A walking rover's leg swings about an upright post. The post carries the leg's two forks and is turned by a gear sector at its top. Heights are from the post's lower end.

- Two polymer bushes, bore 22.04 to 22.12 mm, at 1 to 16.5 mm and 273.5 to 289 mm.
- Two forks with 22.04 mm bores, at 16.7 to 73 mm and 213 to 273.3 mm, each held by a 5 mm cross pin at 37 and 252 mm. The pins are parallel.
- Gear sector, 8 mm thick, from 297.5 mm up. Its hole is an octagon, 20 mm across flats, with one pair of flats square to the cross pins, so that the leg points the right way.
- A cover plate lies at 308 mm.
- Peak swing torque 30 N m; 250 N sideways at each bush; 15 N m of bending.
- Dry, sandy air. Six a year.

Torque sets the wall, since 15 N m of bending is little for a tube that fills a 22 mm bush. I use ground 6061-T6 tube, 22 mm outside and 17 mm inside, faced to 307 mm. That stays 1 mm under the cover plate, and the ground surface runs in the bushes once it is anodised.

If one 5 mm pin took all 30 N m, each 2.5 mm wall would see about 1.5 kN on 12.5 mm², or 123 MPa. The alloy stands that.

Eight flats, 19.96 mm across, are milled on the top 9.5 mm. They drive the sector without a key, for which the wall is too thin, and let it sit in any of eight positions. The wall is thinnest there, 1.5 mm, and sees about 41 MPa in torsion. Both pin holes are reamed in one jig, so that the two forks line up.

CAD program (CadQuery, mm):

```python
"""Hip post. Its lower end is at z = 283, so take 283 off each z for the height from that end."""

import cadquery as cq

SLIP = 0.04  # clearance of a located fit, off the shaft
FLOOR_Z, FLOOR_T = 281, 2
TOP_Z = 591
POST_D, POST_BORE, POST_TOP, POST_FLATS = 22, 17, 590, 20
BRACKET_Z = FLOOR_Z + FLOOR_T
HOUSING_T = 15
HOUSING_FLOOR = 4
SECTOR_Z = TOP_Z - HOUSING_T + HOUSING_FLOOR + 0.5
YOKE_PIN_D = 5
YOKE_PIN_Z = (320, 535)

post = (
    cq.Workplane("XY", origin=(0, 0, BRACKET_Z))
    .circle(POST_D / 2)
    .extrude(POST_TOP - BRACKET_Z)
    .faces("<Z")
    .chamfer(0.6)
    .faces(">Z")
    .workplane()
    .hole(POST_BORE)
)

flats = (  # takes the sector in any of eight places
    cq.Workplane("XY", origin=(0, 0, SECTOR_Z))
    .circle(POST_D)
    .polygon(8, POST_FLATS - SLIP, circumscribed=True)
    .extrude(POST_TOP - SECTOR_Z)
)

yoke_pins = (
    cq.Workplane("XZ")
    .pushPoints([(0, z) for z in YOKE_PIN_Z])
    .circle(YOKE_PIN_D / 2)
    .extrude(POST_D, both=True)
)

result = post.cut(flats).cut(yoke_pins)
```
